Cover for the electronics end of a robot joint, two per arm, 600 a year. The housing's end face is z = 0, Ø110 outside, with a Ø96 opening. A foam gasket lies in a recess in that face and must be squeezed until the cap touches metal. Five M2.5 × 8 screws hold the cap, on a 101 mm circle with the first at 36°; their threads need at least 4 mm of the screw below z = 0, and are full to 5.9 mm below it. Leads and a brake knob stand up to z 2 within an 80 mm circle. The cap is taken off for service, and people working beside the arm brush against it, so nothing sharp or proud may be left. Coolant splashes it.

People touch this part, so its outside comes first: a 1 mm land at the rim, then a broad bevel from Ø110 in to Ø103, with a rounded edge at the top. The cap is 7 mm high.

It is turned from 6061-T6 bar and painted. At 600 a year a lathe does this without a tool. The top is 2.5 mm thick, and its underside at z 4.5 leaves 2.5 mm over the leads.

A lip of Ø95.8, 2 mm deep and 1.4 mm thick, centres the cap in the opening.

The screw heads are sunk in slots 5 mm wide and 4.7 mm deep, which a 5 mm end mill cuts out through the bevel, above the land. Each leaves 2.3 mm of metal under the head, so 5.7 mm of the screw goes below the face, where the thread is full to 5.9 mm. In slots 4 mm deep the outer edge of each head would stand about 0.2 mm out of the bevel, which misses the demand for nothing proud; at 4.7 mm it lies about 0.1 mm under. A round counterbore would leave a sharp 30° edge where its outer side cuts the bevel, which misses the demand for nothing sharp. The open slot has no outer side: its floor meets the bevel at 120° and its walls at about 90°, and these edges are rounded to 0.2 mm before painting. The flat rim reaches the housing all round and presses the gasket by a set amount, however hard the screws are tightened.

CAD program (build123d, mm):

```python
"""Large cap."""

import math
from types import SimpleNamespace
from build123d import *

LEAD = 0.5  # lead-in chamfer
PITCH = {2: 0.4, 2.5: 0.45, 3: 0.5, 4: 0.7, 5: 0.8, 6: 1}
CLEAR = {2: 2.4, 2.5: 2.9, 3: 3.4, 4: 4.5, 5: 5.5, 6: 6.6, 8: 9}
LARGE_RING = SimpleNamespace(name="Large", d=100, depth=14, inset=8, count=16, screw=4, length=8, wall=2.2, bore=8, rim=8, pin=5, pin_length=10, pin_angle=-56.25)
CAP_BEVEL, CAP_LAND, CAP_TOP, CAP_LIP, CAP_LIP_WALL = 3.5, 1, 2.5, 2, 1.4
CAP_SCREW = 2.5
CAP_SCREW_INSET = 4.5
CAP_BORE = 5  # width of the slot for a screw's head
CAP_CLAMP = 2.3  # metal under the head, which so lies below the bevel
RIM_WIDTH = 7
OUTPUT_SEAL_WALL = 3
GEAR_FACE = 1
GEAR_LIP = 2
FRONT_WEB = 3
SEAL_LIP = 1
PILOT_LENGTH = 7
REAR_WEB = 4.5
REAR_PILOT = 2
REAR_SINK = 3
REAR_PLAY = 0.5
STATOR_SHOULDER = 1.5
RUN_GAP = 0.5
SHAFT = 25
JOURNAL = 24
CLIP_GROOVE = 1.3
CLIP_LAND = 1.7
TUBE_HEAD = (19, 1.5)
SHAFT_SEAL = (32, SHAFT, 4)
LARGE_BEARING = SimpleNamespace(name="Large", code=6805, bore=SHAFT, d=37, width=7)
OUTPUT_RING = 5.5
OUTPUT_RING_Z = 11.5
RING_STOP = 0.5
WASHER_D = 32
FRICTION = 0.3
SHAFT_END = OUTPUT_RING_Z - 1
BRAKE_R = 25


def module(**sizes):
    """The sizes of one joint module, with the stack from the output to the cap worked out."""
    s = SimpleNamespace(**sizes)
    s.seam = s.port_z + s.top - s.cap  # where the cap sits
    s.rim = s.d - 2 * RIM_WIDTH
    s.cap_circle = s.d - 2 * CAP_SCREW_INSET
    s.collar = s.skirt - 2 * OUTPUT_SEAL_WALL
    s.dish = GEAR_FACE - s.web
    s.mouth = s.dish - TUBE_HEAD[1]  # of the cable tube
    s.gear_end = GEAR_FACE + s.gear_length
    s.cam_start = s.gear_end - s.teeth
    s.shaft_start = s.cam_start - CLIP_GROOVE - CLIP_LAND
    s.front_pilot = s.gear_flange[0] - 2 * GEAR_LIP
    s.front_seat = s.gear_end + FRONT_WEB
    s.pilot = s.front_seat - PILOT_LENGTH
    s.front_bearing = s.gear_end + SHAFT_SEAL[2] + SEAL_LIP
    s.stack_start = s.front_bearing + s.bearing.width + RUN_GAP
    s.stack_end = s.stack_start + s.stack
    s.stator_stop = s.stator - 2 * STATOR_SHOULDER
    s.rear_seat = s.stack_end + s.coil + 1 + REAR_PILOT
    s.deck = s.rear_seat + REAR_WEB
    s.rear_bearing = s.deck - REAR_SINK - s.bearing.width
    s.plate_d = s.rim - REAR_PLAY
    s.lead_r = (s.rotor + s.stator) / 4 + 0.5
    s.shaft_end = s.deck + SHAFT_END
    s.tube_end = s.deck + OUTPUT_RING_Z + OUTPUT_RING - RING_STOP
    # spring force in the joint's brake clutch, in N; the cap does not use it
    s.clutch = 5 * round(1000 * s.brake * (1 - FRICTION * JOURNAL / 2 / BRAKE_R) / (FRICTION * (WASHER_D + JOURNAL) / 2) / 5)
    return s


LARGE = module(name="Large", d=110, port_z=56, port=70, band=14, top=70, cap=7, cap_screws=5, ring=LARGE_RING, hoop=False,
               skirt=102, web=6, gear_size=25, gear_length=40, gear_flange=(101, 12), gear_screws=(87, 12, 4, 55), bolt_holes=(5, 5.2), race=85, race_width=18, gear_floor=5.5,
               output_screws=(75, 12, 4, 12), cup=63, teeth=10, o_ring=67, bearing=LARGE_BEARING,
               stator=80, rotor=52, stack=20, coil=5, watts=450, rated=107, peak=204, brake=1.4, grams=(290, 450, 70, 400, 110, 450, 180))


def half_section(corners):
    """Half section of a turned piece. A corner is (diameter, z), with a third number a chamfer (+) or a radius (-) there, with a fourth an arc to the next corner."""
    points = [(c[0] / 2, c[1]) for c in corners]
    with BuildSketch() as half:
        with BuildLine():
            for corner, start, end in zip(corners, points, points[1:] + points[:1]):
                RadiusArc(start, end, corner[3]) if len(corner) > 3 else Line(start, end)
        make_face()
        for corner, point in zip(corners, points):
            if len(corner) > 2 and corner[2]:
                vertex = half.vertices().sort_by_distance((*point, 0))[0]
                chamfer(vertex, corner[2]) if corner[2] > 0 else fillet(vertex, -corner[2])
    return Plane.XZ * half.sketch


def turned(corners):
    with BuildPart() as piece:
        revolve(half_section(corners), Axis.Z)
    return piece.part


def polar(radius, angle, z=0.0):
    return Vector(radius * math.cos(math.radians(angle)), radius * math.sin(math.radians(angle)), z)


def bolt_circle(d, count, z, start=0.0, down=True):
    """Mouths of axial holes; the z of each points out of the work."""
    return [Pos(polar(d / 2, start + k * 360 / count, z)) * Rot(0 if down else 180, 0, 0) for k in range(count)]


def holes(mouths, d, depth, tap=None, ream=False, flat=False, sink=None, pitch=None):
    """A set of like holes: diameter and depth, the depth of its thread, reamed, flat-bottomed, countersunk."""
    return SimpleNamespace(mouths=mouths, d=d, depth=depth, tap=tap, ream=ream, flat=flat, sink=sink, pitch=pitch or PITCH.get(d))


def drills(sets):
    """What sets of holes take away: threads at the major diameter, blind holes with the drill's point."""
    tools = []
    for h in sets:
        core = h.d - h.pitch if h.tap else h.d
        corners = [(0, 0.5), (h.sink, 0.5), (h.sink, 0), (h.d, (h.d - h.sink) / 2)] if h.sink else [(0, 0.5), (h.d, 0.5)]
        corners += [(h.d, -h.tap), (core, -h.tap)] if h.tap and h.tap < h.depth else []
        bottom = core if h.tap and h.tap < h.depth else h.d
        tool = turned(corners + [(bottom, -h.depth), (0, -h.depth - (0 if h.flat else 0.3 * bottom))])
        tools.append([mouth * tool for mouth in h.mouths])
    return tools


def drilled(blank, sets):
    with BuildPart() as piece:
        add(blank)
        for tools in drills(sets):
            add(tools, mode=Mode.SUBTRACT)
    return piece.part


def cap_mouths(s, z):
    return bolt_circle(s.cap_circle, s.cap_screws, z, 180 / s.cap_screws)


def cap_profile(s):
    lip = s.rim - 0.2
    inside = lip - 2 * CAP_LIP_WALL
    return [(0, s.cap - CAP_TOP), (inside, s.cap - CAP_TOP, -1), (inside, -CAP_LIP), (lip, -CAP_LIP, LEAD), (lip, 0), (s.d, 0), (s.d, CAP_LAND),
            (s.d - 2 * CAP_BEVEL, s.cap, -1.5), (0, s.cap)]


def cap_holes(s):
    return [holes(cap_mouths(s, CAP_CLAMP), CLEAR[CAP_SCREW], CAP_CLAMP + 0.5)]


def cap(s):
    """The slots for the screw heads are open to the outside, so that no thin wedge is left in the bevel. Their edges are rounded 0.2 before painting, which is not drawn."""
    with BuildPart() as piece:
        add(turned(cap_profile(s)))
        with BuildSketch(Plane.XY.offset(CAP_CLAMP)):
            with PolarLocations(s.cap_circle / 2 + CAP_BORE, s.cap_screws, 180 / s.cap_screws):
                SlotCenterToCenter(2 * CAP_BORE, CAP_BORE)  # its inner end lies round the screw
        extrude(amount=s.cap, mode=Mode.SUBTRACT)
    return drilled(piece.part, cap_holes(s))


s = LARGE

result = cap(s)
```
